We need the floor of a countertop cooking machine, 400 a year. It carries everything: up to 54 kg with food, on four M6 rubber feet at x ±229, y 22 and 444. Measure x from the middle, y back from the front panel's face, z up from the counter; the underside lies at z 38.

The 1 mm outer panels have their outsides at x ±251 and y 0. They take M6 screws at z 51.5: in front at x ±227, on the sides at y 20 and 442. The cabinet's rear edges, whose inside is at y 466.2, take M4 at x ±238, z 55 and 141.

Two 80 mm fans blow in from the rear at x ±160, z 85, with screws 71.5 apart. Their air leaves downward around x ±144, y 75. An M25 cord gland sits in the rear at x 0, z 66. A 12 mm drain pipe passes at x 237, y 418. M4 screws from below hold the supply (x ±25, y 43 and 193), inverters (x ±105 and ±215, y 308 and 424) and filter (x 0, y 367 and 417). A bulkhead of 1.5 mm 304, which carries the woks and their drives, is spot-welded to the floor; its foot covers x ±244, y 251 to 271. Expect spills and salt.

Each foot takes 54 × 9.81 / 4 = 132 N, and everything else hangs on screws except the bulkhead, which is spot-welded, so a folded tray does the job. The floor has no holes under the bulkhead's foot. I make it from 1.2 mm 304, laser-cut and bent, with its faces and edges brushed.

Front and side walls rise to z 64, enough to hold the nuts at 51.5. The rear wall rises to 150 because the upper M4 screws lie at 141. Holes for the M6 threads are 8.7 mm, for self-clinching nuts, so every panel screw goes in from outside.

Each fan guard is nine slots 5.5 mm high, which keep fingers out and leave about 3,000 mm² open. Ten slots of 80 × 8 mm in the floor give about 6,260 mm² on each side, so the outlet does not choke the fan. The drain hole is 15 mm, loose round its pipe. Two more holes near the cord take earth studs.

CAD program (CadQuery, mm):

```python
"""Base pan."""

import math
import cadquery as cq

LIGHT = 0.8
SKIN = 1.0
PAN = 1.2
CLEAR = {3: 3.4, 4: 4.5, 5: 5.5, 6: 6.6, 8: 9}  # clearance holes by thread
CLINCH = {4: (5.4, 7.9, 2), 6: (8.7, 11, 4)}  # self-clinching nuts by thread: shank, body, height
HALF, DEPTH, FLOOR = 251, 468, 38  # half width, depth, underside
BACK = DEPTH - LIGHT - SKIN  # inside of the cabinet's rear edges
PAN_RIM, PAN_BACK = 64, 150  # tops of the base pan's flanges
FOOT_X = 229
FOOT_YS = (22, 444)
CORNER_X, CORNER_YS, CORNER_Z = 227, (20, 442), 51.5  # the button screws round the bottom edge
EDGE_X = 238  # M4 screws in the rear wall
REAR_ZS = (55, 141, 352, 425)  # heights of the cabinet's rear M4 screws; only the first two enter this pan
WOK_XS = (-125, 125)
DRAIN_AT = (237, 418)
DRAIN_D = 12
SUPPLY_Y = 118
SUPPLY_SCREWS = [(a * 25, b * 75) for a in (-1, 1) for b in (-1, 1)]
INVERTER_XS = (-160, 160)
INVERTER_Y = 366
INVERTER_SCREWS = [(a * 55, b * 58) for a in (-1, 1) for b in (-1, 1)]
FAN_Z = 85
FAN_SCREWS = [(a * 35.75, b * 35.75) for a in (-1, 1) for b in (-1, 1)]
FILTER_Y = 392
FILTER_SCREWS = [(0, -25), (0, 25)]
GLAND_Z = 66
EARTH_X = 70
EARTH_Y = 436


def channel(plane, a, b, top_a, top_b):
    """The section of the floor with a flange folded up at either end, a and b being their outsides."""
    r = 2 * PAN
    return (
        plane.moveTo(a, top_a)
        .lineTo(a, FLOOR + r)
        .tangentArcPoint((a + r, FLOOR), relative=False)
        .lineTo(b - r, FLOOR)
        .tangentArcPoint((b, FLOOR + r), relative=False)
        .lineTo(b, top_b)
        .lineTo(b - PAN, top_b)
        .lineTo(b - PAN, FLOOR + r)
        .tangentArcPoint((b - r, FLOOR + PAN), relative=False)
        .lineTo(a + r, FLOOR + PAN)
        .tangentArcPoint((a + PAN, FLOOR + r), relative=False)
        .lineTo(a + PAN, top_a)
        .close()
    )


def holes(plane, d, points):
    return plane.pushPoints(points).circle(d / 2).extrude(PAN)


FEET = [(s * FOOT_X, y) for s in (-1, 1) for y in FOOT_YS]
UNDER_SCREWS = ([(x, SUPPLY_Y + y) for x, y in SUPPLY_SCREWS] + [(c + x, INVERTER_Y + y) for c in INVERTER_XS for x, y in INVERTER_SCREWS]
                + [(x, FILTER_Y + y) for x, y in FILTER_SCREWS])
FAN_HOLES = [(c + x, FAN_Z + z) for c in INVERTER_XS for x, z in FAN_SCREWS]

x, y0, y1 = HALF - SKIN - 2 * PAN, SKIN + 2 * PAN, BACK - 2 * PAN
floor = cq.Workplane("XY", origin=(0, 0, FLOOR))
front = cq.Workplane("XZ", origin=(0, SKIN + PAN, 0))
rear = cq.Workplane("XZ", origin=(0, BACK, 0))

# floor with the side flanges, then with the front and rear ones
sides = channel(cq.Workplane("XZ", origin=(0, y1, 0)), SKIN - HALF, HALF - SKIN, PAN_RIM, PAN_RIM).extrude(y1 - y0)
ends = channel(cq.Workplane("YZ", origin=(-x, 0, 0)), SKIN, BACK, PAN_RIM, PAN_BACK).extrude(2 * x)
pan = sides.union(ends)

pan = pan.cut(holes(floor, CLINCH[6][0], FEET))
pan = pan.cut(holes(front, CLINCH[6][0], [(s * CORNER_X, CORNER_Z) for s in (-1, 1)]))
pan = pan.cut(
    cq.Workplane("YZ")
    .pushPoints([(y, CORNER_Z) for y in CORNER_YS])
    .circle(CLINCH[6][0] / 2)
    .extrude(HALF, both=True)
)
pan = pan.cut(holes(floor, CLEAR[4], UNDER_SCREWS))
pan = pan.cut(holes(floor, 5, [(s * EARTH_X, EARTH_Y) for s in (-1, 1)]))
pan = pan.cut(holes(rear, CLINCH[4][0], [(s * EDGE_X, z) for s in (-1, 1) for z in REAR_ZS[:2]]))
pan = pan.cut(holes(rear, CLEAR[5], FAN_HOLES))
pan = pan.cut(holes(rear, 25.3, [(0, GLAND_Z)]))  # M25 gland
pan = pan.cut(holes(floor, DRAIN_D + 3, [DRAIN_AT]))

# air outlets
pan = pan.cut(
    floor.pushPoints([(c * 1.15 + 14 * (i - 4.5), 75) for c in WOK_XS for i in range(10)])
    .slot2D(80, 8, 90)
    .extrude(PAN)
)

# fan guards
for k in range(-4, 5):
    pan = pan.cut(
        rear.pushPoints([(c, FAN_Z + 8 * k) for c in INVERTER_XS])
        .slot2D(2 * math.sqrt(38**2 - (8 * k) ** 2), 5.5)
        .extrude(PAN)
    )

result = pan
```
